The deck of a 5.4 kg floor robot separates brushes and wheels from tanks, dust bin, blower and boards; 2,000 are needed a year. From the axle's middle, it rests 80 mm above the floor on posts 47 mm each side and 148 ahead, 124 and 98 ahead, 127 and 92 behind, and 29 and 153 behind; air passes through a 40 x 17 mm opening 8.5 ahead, under which a 44 x 21 mm neck slides 9 mm up and down, a 30 x 26 mm port 45 right and 3 ahead, and 26 and 30 mm holes 57 left, 12 ahead and 100 behind. A bumper slides back 4 mm on 6.5 mm posts, 72 each side and 93 above the floor, its ends forked round the deck's edge 162 to 168 out and 18 to 38 ahead; it must stop hard after a knock at 0.3 m/s, and all must fit within a 176 mm radius. Below the deck hang an air duct, on five screws, and two 12 mm water couplings, 72 each side, 58 above the floor and held 150 to 153 behind. The tanks' 8 mm spigots pass through it 101, 115 and 129 each side and 62 behind; the rear cover is screwed to it 45 each side and 153 behind, and 101 and 123 behind.

One ABS moulding can carry all these seats in the right places, so I make a plate 2.5 mm thick with everything drawn up or down from it.

Under the brush's opening a collar 13 mm deep surrounds the sliding neck with 0.4 to 0.5 mm of play, so only a gap of some 60 mm², under a tenth of the opening, leaks air while the brush floats. The bumper's posts run in two upright lugs 4 mm thick. Their holes are 7.5 mm wide but 6.75 high, which gives side play without letting the bumper droop. These holes face forward and need the tool's only slide.

Two stops at the front edge meet the bumper after its 4 mm, so the knock of 0.5 x 5.4 x 0.3² = 0.24 J goes into the plate and the chassis, not into the switches. An ear on each side reaches out to 168 mm for the forks. Boards and blower stand on moulded posts with pilot holes for tapping screws.

The model, in FreeCAD:

```python
"""Deck. The origin lies on the floor under the axle's middle, z up; the robot faces -y, so +x is its left."""

import math
import FreeCAD as App
import Part
from FreeCAD import Vector

DRAFT = 0.6  # degrees, on all walls, posts and pegs that stand off the plate; plate edges, holes and magnet seats are straight
PILOT, CLEAR, BOSS = 2.3, 3.2, 6.5  # for 2.9 tapping screws (ISO 7049): pilot hole, clearance hole, boss
FINE_PILOT = 1.7
FINE_BOSS = 5
MAGNET_SEAT, MAGNET_BOSS = 8.1, 11.5  # for glued magnets 8 x 3
LEAN = math.tan(math.radians(DRAFT))
SIDES = (1, -1)
DUCT_END = 173.5
DECK_Z = 80
DECK_TOP = 82.5
SHELL_POSTS = [(s * x, y) for s in SIDES for x, y in ((124, -98), (127, 92))]
DECK_POSTS = [(s * x, y) for s in SIDES for x, y in ((47, -148), (29, 153))]
GUIDE_X = 72
GUIDE_Z = 93
GUIDE_LUG_Y = (-146, -142)
BUMP_SWITCH, BUMP_STOP_Y = (95, -127), -139
BUMP_FINGERS = [s * BUMP_SWITCH[0] - 4.2 for s in SIDES]
FORK_X, FORK_EAR_Y = (162, 168), (-38, -18)  # at each end the bumper straddles an ear of the deck
REAR_TABS = [(s * x, y) for s in SIDES for x, y in ((45, 153), (101, 123))]
COUPLING_X = 72
COUPLING_Z = 58
COUPLING_D = 12
BRACKET_Y = (150, 153)
BIN_Y = (-88, 16)
BIN_Z = (84.5, 124)
RISER = (-20, 20, -17, 0)  # x0, x1, y0, y1
EMPTYING_AT, CLEAN_AIR_AT, FAN_AT = (-45, -3), (57, -12), (57, 100)
BIN_PORT = (30, 26)
BIN_MAGNETS = [(-45, -28), (0, -29), (57, -39)]
FAN_EARS = [(41 * math.cos(math.radians(a)), 41 * math.sin(math.radians(a))) for a in (110, 190, 340)]
DUCT_SCREWS = [(29, 28), (-69.5, 24), (57, 123), (-25, 138), (25, 138)]
ROBOT_TANK_AT = (115, 2)
ROBOT_TANK_PORTS = [(x, 60) for x in (-14, 0, 14)]
MAIN_BOARD_AT = (0, -121)
MAIN_BOARD_HOLES = [(x, y) for x in (-59, 59) for y in (-24, 24)]
BOARD_Z = 88.5
PROCESSOR_AT, PROCESSOR_HOLES = (-50, 108), [(x, y) for x in (-29, 29) for y in (-24, 24)]
CABLE_HOLES, CABLE_HOLE_D = [(74, -104), (-74, -104), (-72, 48)], 18  # the battery's plug passes
COLLAR_Z = 67


def rect(x0, x1, y0, y1, z, r=0.0):
    """Wire of a rectangle at height z, with corner radius r."""
    if not r:
        return Part.makePolygon([Vector(x0, y0, z), Vector(x1, y0, z), Vector(x1, y1, z), Vector(x0, y1, z), Vector(x0, y0, z)])
    corners = [(x1 - r, y1 - r, 0), (x0 + r, y1 - r, 90), (x0 + r, y0 + r, 180), (x1 - r, y0 + r, 270)]
    arcs = [Part.makeCircle(r, Vector(x, y, z), Vector(0, 0, 1), a, a + 90) for x, y, a in corners]
    edges = []
    for i in range(4):
        edges += [Part.makeLine(arcs[i - 1].Vertexes[-1].Point, arcs[i].Vertexes[0].Point), arcs[i]]
    return Part.Wire(edges)


def around(at, width, height):
    return at[0] - width / 2, at[0] + width / 2, at[1] - height / 2, at[1] + height / 2


def arch(at, r, bottom, y0, y1):
    """A half circle on sides that spread downward by the draft."""
    (x, z), spread = at, r + (at[1] - bottom) * LEAN
    left, right = Vector(x - r, y0, z), Vector(x + r, y0, z)
    sides = Part.makePolygon([left, Vector(x - spread, y0, bottom), Vector(x + spread, y0, bottom), right])
    top = Part.Arc(right, Vector(x, y0, z + r), left).toShape()
    return Part.Face(Part.Wire(sides.Edges + [top])).extrude(Vector(0, y1 - y0, 0))


def plate(x0, x1, y0, y1, r=0.0):
    return Part.Face(rect(x0, x1, y0, y1, DECK_Z, r)).extrude(Vector(0, 0, DECK_TOP - DECK_Z))


def pad(x0, x1, y0, y1, root, tip, r=0.0):
    """A drafted block, true at its root and narrow toward its tip."""
    d = abs(tip - root) * LEAN
    return Part.makeLoft([rect(x0, x1, y0, y1, root, r),
                          rect(x0 + d, x1 - d, y0 + d, y1 - d, tip, r - d if r else 0)], True, True)


def posts(d, places, root, tip):
    """Drafted round posts, true at their root and narrow toward their tip."""
    h = abs(tip - root)
    return [Part.makeCone(d / 2, d / 2 - h * LEAN, h, Vector(x, y, root), Vector(0, 0, tip - root)) for x, y in places]


def holes(d, places, a, b):
    return [Part.makeCylinder(d / 2, abs(b - a), Vector(x, y, min(a, b))) for x, y in places]


def shifted(places, by):
    return [(u + by[0], v + by[1]) for u, v in places]


def robot_tank_ports(s):
    return shifted(ROBOT_TANK_PORTS, (s * ROBOT_TANK_AT[0], ROBOT_TANK_AT[1]))


def switch_pegs(at, z):
    return posts(1.95, [(at[0] - 3.25, at[1]), (at[0] + 3.25, at[1])], z, z + 3)


def bin_ports():
    return [plate(*RISER, 2), plate(*around(EMPTYING_AT, *BIN_PORT), 3)] + holes(BIN_PORT[1], [CLEAN_AIR_AT], DECK_Z, DECK_TOP)


def neck(more, root, tip):
    return pad(RISER[0] - more, RISER[1] + more, RISER[2] - more, RISER[3] + more, root, tip, 2 + more)


def deck_blank():
    disc = Part.makeCylinder(167, DECK_TOP - DECK_Z, Vector(0, 0, DECK_Z))
    deck = disc.common(plate(-150, 150, -166, 170))
    deck = deck.fuse([plate(-20, 20, 160, DUCT_END), plate(-FORK_X[1], FORK_X[1], *FORK_EAR_Y, 2)]).removeSplitter()
    for x in BUMP_FINGERS:  # the bumper stops here before it can crush a switch
        deck = deck.fuse(plate(x - 3, x + 3, BUMP_STOP_Y, BUMP_SWITCH[1])).removeSplitter()
        deck = deck.cut(plate(x - 5.5, x + 5.5, -160, BUMP_STOP_Y))
    deck = deck.fuse(neck(4.7, DECK_Z, COLLAR_Z)).removeSplitter()
    deck = deck.cut(neck(2.7, COLLAR_Z, DECK_Z))
    for x in (COUPLING_X, -COUPLING_X):  # brackets for the couplings
        z = COUPLING_Z
        deck = deck.fuse(plate(x - 11, x + 11, 135, BRACKET_Y[1])).removeSplitter()
        deck = deck.fuse(pad(x - 11, x + 11, *BRACKET_Y, DECK_Z, z - 8)).removeSplitter()
        for edge in (x - 10.1, x + 10.1):
            deck = deck.fuse(pad(edge - 0.9, edge + 0.9, 139, BRACKET_Y[0] + 1, DECK_Z, z + 7)).removeSplitter()
        deck = deck.cut(arch((x, z), COUPLING_D / 2 + 0.05, z - 9, BRACKET_Y[0] - 1, BRACKET_Y[1] + 1))
    deck = deck.fuse(posts(BOSS, REAR_TABS, DECK_Z, DECK_Z - 6)).removeSplitter()
    deck = deck.cut(holes(PILOT, REAR_TABS, DECK_TOP, DECK_Z - 6))
    deck = deck.cut(bin_ports() + holes(30.4, [FAN_AT], DECK_Z, DECK_TOP) + holes(CABLE_HOLE_D, CABLE_HOLES, DECK_Z, DECK_TOP)
                    + holes(8.3, robot_tank_ports(1) + robot_tank_ports(-1), DECK_Z, DECK_TOP))
    deck = deck.cut(holes(CLEAR, SHELL_POSTS + DECK_POSTS + DUCT_SCREWS, DECK_Z, DECK_TOP))
    for places, top, d, pilot in ((shifted(MAIN_BOARD_HOLES, MAIN_BOARD_AT), BOARD_Z, BOSS, PILOT),
                                  (shifted(FAN_EARS, FAN_AT), DECK_TOP + 8, BOSS, PILOT),
                                  (shifted(PROCESSOR_HOLES, PROCESSOR_AT), BOARD_Z, FINE_BOSS, FINE_PILOT)):
        deck = deck.fuse(posts(d, places, DECK_TOP, top)).removeSplitter()
        deck = deck.cut(holes(pilot, places, DECK_Z, top))
    pads = []
    for s in SIDES:
        pads.append(pad(s * GUIDE_X - 7, s * GUIDE_X + 7, *GUIDE_LUG_Y, DECK_TOP, GUIDE_Z + 7))
        pads += switch_pegs((s * BUMP_SWITCH[0], BUMP_SWITCH[1]), DECK_TOP)
        for y in (BIN_Y[0] - 0.9, BIN_Y[1] + 0.9):  # locate the bin
            pads.append(pad(*around((s * 45, y), 24, 1.6), DECK_TOP, DECK_TOP + 4.5))
        pads.append(pad(*around((s * 45, BIN_Y[0] + 4), 12, 2), DECK_TOP, BIN_Z[0]))
    pads += posts(MAGNET_BOSS, BIN_MAGNETS, DECK_TOP, BIN_Z[0])  # three pairs of magnets draw the bin onto its gaskets
    deck = deck.fuse(pads).removeSplitter()
    return deck.cut(holes(MAGNET_SEAT, BIN_MAGNETS, BIN_Z[0], BIN_Z[0] - 3))


def deck_pins():
    """What the slide of the deck's mould forms: the bumper's guide holes, with side play."""
    r, play = 6.75 / 2, (7.5 - 6.75) / 2
    y, z = GUIDE_LUG_Y[1] + 0.5, GUIDE_Z
    pins = []
    for s in SIDES:
        x0, x1 = s * GUIDE_X - play, s * GUIDE_X + play
        slot = Part.Wire([
            Part.makeLine(Vector(x0, y, z - r), Vector(x1, y, z - r)),
            Part.Arc(Vector(x1, y, z - r), Vector(x1 + r, y, z), Vector(x1, y, z + r)).toShape(),
            Part.makeLine(Vector(x1, y, z + r), Vector(x0, y, z + r)),
            Part.Arc(Vector(x0, y, z + r), Vector(x0 - r, y, z), Vector(x0, y, z - r)).toShape(),
        ])
        pins.append(Part.Face(slot).extrude(Vector(0, -230 - y, 0)))
    return pins


result = deck_blank().cut(deck_pins())
Part.show(result)
```
